- The rotating shell of a small outrunner motor: it carries the magnets, drives the shaft and seats the propeller.
- Datum: the motor's mounting face, heights upward along the axis in mm.
- Magnet ring: 27.36 outside, height 5 to 12.5, 7 g, bonded in.
- Shaft: press seat 5.025 across from 14.2 to 17.2, above a 7 mm collar that stops at 14.2.
- Windings reach 13.6 high, within 23 across. The fixed base is 27.4 across and 3.5 high.
- Propeller: hub 14 across with a 5 mm bore, clamped on a face at 17.7.
- A hump on the arm comes within 15.4 of the axis, up to 5.4 high.
- Duty: 30,000 rpm, 0.163 N m peak. The windings need cooling air.
- 600 a year, for outdoor use.

The press fit picks the alloy. With 0.025 mm of interference, the 5 mm bore sees about 190 MPa of pressure and 250 MPa of hoop tension, some 380 MPa combined. 6061-T6 yields near 276 MPa and 7075-T6 near 500, so the bell is turned from 7075.

Magnet seat and shaft bore are cut in one chucking, which keeps them concentric at 30,000 rpm. The skirt is 29 mm across with a 0.8 mm wall. If it alone held the magnets, their pull would be 141 N on 6.8 mm², or 21 MPa.

The ceiling at 14.2 clears the windings by 0.6, and the lower rim clears the base by 0.5. Twelve 3.5 mm vents pass cooling air through the crown, which a dish thins to 1.4.

Six V-grooves, 0.3 deep, run right across the propeller's seat. The plastic hub beds into them, so the drive doesn't rely on friction alone.

The model, in OpenSCAD:

```openscad
// Motor bell. With its magnets and shaft in, it is balanced to 0.1 g mm by a dab of balancing compound under the crown.

$fn = 96;
eps = 0.01;

bell_d = 29;
bell_low = 4;
bell_shoulder = 13.8;
bell_top = 16.5;
bell_rim_d = 25.6;
bell_bore = 27.4;
bell_room = 25;
bell_ceiling = 14.2;
bell_dish = 15.6;
dish_r = [7.7, 12];
vents = 12;
vent_d = 3.5;
vent_r = 9.9;
magnet_z = [5, 12.5];
shaft_d = 5;
knurls = 6;
knurl_depth = 0.3;  // V-grooves right across the propeller's seat, into which its hub beds
prop_z = 17.7;
hub_d = 14;

bell_outside = [
    [bell_d / 2 - 0.2, bell_low],
    [bell_d / 2, bell_low + 0.2],
    [bell_d / 2, bell_shoulder],
    [bell_rim_d / 2, bell_top],
    [hub_d / 2, bell_top],
    [hub_d / 2, prop_z - 0.3],
    [hub_d / 2 - 0.3, prop_z]
];
bell_inside = [
    [shaft_d / 2, prop_z],
    [shaft_d / 2, bell_ceiling + 0.3],
    [shaft_d / 2 + 0.3, bell_ceiling],
    [bell_room / 2, bell_ceiling],
    [bell_room / 2, magnet_z[1]],
    [bell_bore / 2, magnet_z[1]],
    [bell_bore / 2, bell_low + 0.2],
    [bell_bore / 2 + 0.2, bell_low]
];

module dish() {
    rotate_extrude()
        translate([dish_r[0], bell_dish])
            square([dish_r[1] - dish_r[0], bell_top + 1 - bell_dish]);
}

module vent() {
    translate([vent_r, 0, bell_ceiling - eps])
        cylinder(d = vent_d, h = bell_top - bell_ceiling + eps);
}

module knurl() {
    translate([0, 0, prop_z - knurl_depth])
        rotate([90, 0, 0])
            linear_extrude(height = 2 * hub_d, center = true)
                polygon([[0, 0], [1, 1], [-1, 1]]);
}

difference() {
    rotate_extrude()
        polygon(concat(bell_outside, bell_inside));
    dish();
    for (k = [0 : vents - 1])
        rotate([0, 0, 360 * k / vents])
            vent();
    for (k = [0 : knurls - 1])
        rotate([0, 0, 180 * k / knurls])
            knurl();
}
```
